A walking frame's front leg normally turns inside a sleeve. This pin stops it, so that the frame can be lifted as one rigid piece.

It goes through 6.0 mm holes in both walls of the sleeve (29 mm outside, 1 mm wall, all before a powder coat 0.06 mm thick) and of the leg (25.4 mm outside, 1.4 mm wall). A plastic clip on the sleeve carries the pin; the clip's material starts at the sleeve and ends about 21 mm from its axis.

The worst load is 13 N·m of twist between leg and sleeve. A rear foot 412 mm away may wander 4 mm at most either way. Users push the pin in by feel, often out of doors, and leave it parked in the wet for weeks. Quantity: 100,000 a year.

Twist loads the pin in shear between leg and sleeve, about 13 mm either side of the axis: 13/(2 × 0.013) = 500 N at each place. On a 5.9 mm pin that is 18 MPa, so soft cold-heading steel C10C is ample. Plating protects it.

The foot's wander sets the diameter. At 5.9 mm in 6.0 mm holes, leg and sleeve can shift 0.1 mm against each other at that radius, which is about 3 mm at the foot. Powder in the sleeve's holes would close them to 6.0 − 2 × 0.06 = 5.88 mm, and the pin would not go in. The sleeve's designer is therefore asked to have both holes plugged while the sleeve is coated, so that they stay 6.0 mm, and their bare rims waxed afterwards against rust.

The head's underside lies about 16.7 mm from the sleeve's axis and the shank is 35 mm long, so the pin stands about 3.7 mm out of the far wall. Its end has a 1.5 mm radius to find the holes. The head is 8.2 mm wide at the underside and tapers to the shank over 2 mm: a shoulder that the clip's plastic can hold, and small enough to head cold.

The part in FreeCAD (millimetres):

```python
"""Mode pin. Its head's underside lies on z = 0."""

import FreeCAD as App
import Part
from FreeCAD import Vector

PIN_HOLE = 6  # in leg and sleeve; the sleeve's are plugged while it is coated
CLOSE = 0.1
PIN_D = PIN_HOLE - CLOSE
PIN_L = 35
PIN_TIP = 1.5
PIN_HEAD = 8.2
PIN_HEAD_H = 2

pin = Part.makeCylinder(PIN_D / 2, PIN_L, Vector(0, 0, -PIN_L))
tip_edge = min(pin.Edges, key=lambda e: e.CenterOfMass.z)
pin = pin.makeFillet(PIN_TIP, [tip_edge])
head = Part.makeCone(PIN_HEAD / 2, PIN_D / 2, PIN_HEAD_H)

result = pin.fuse(head).removeSplitter()
Part.show(result)
```
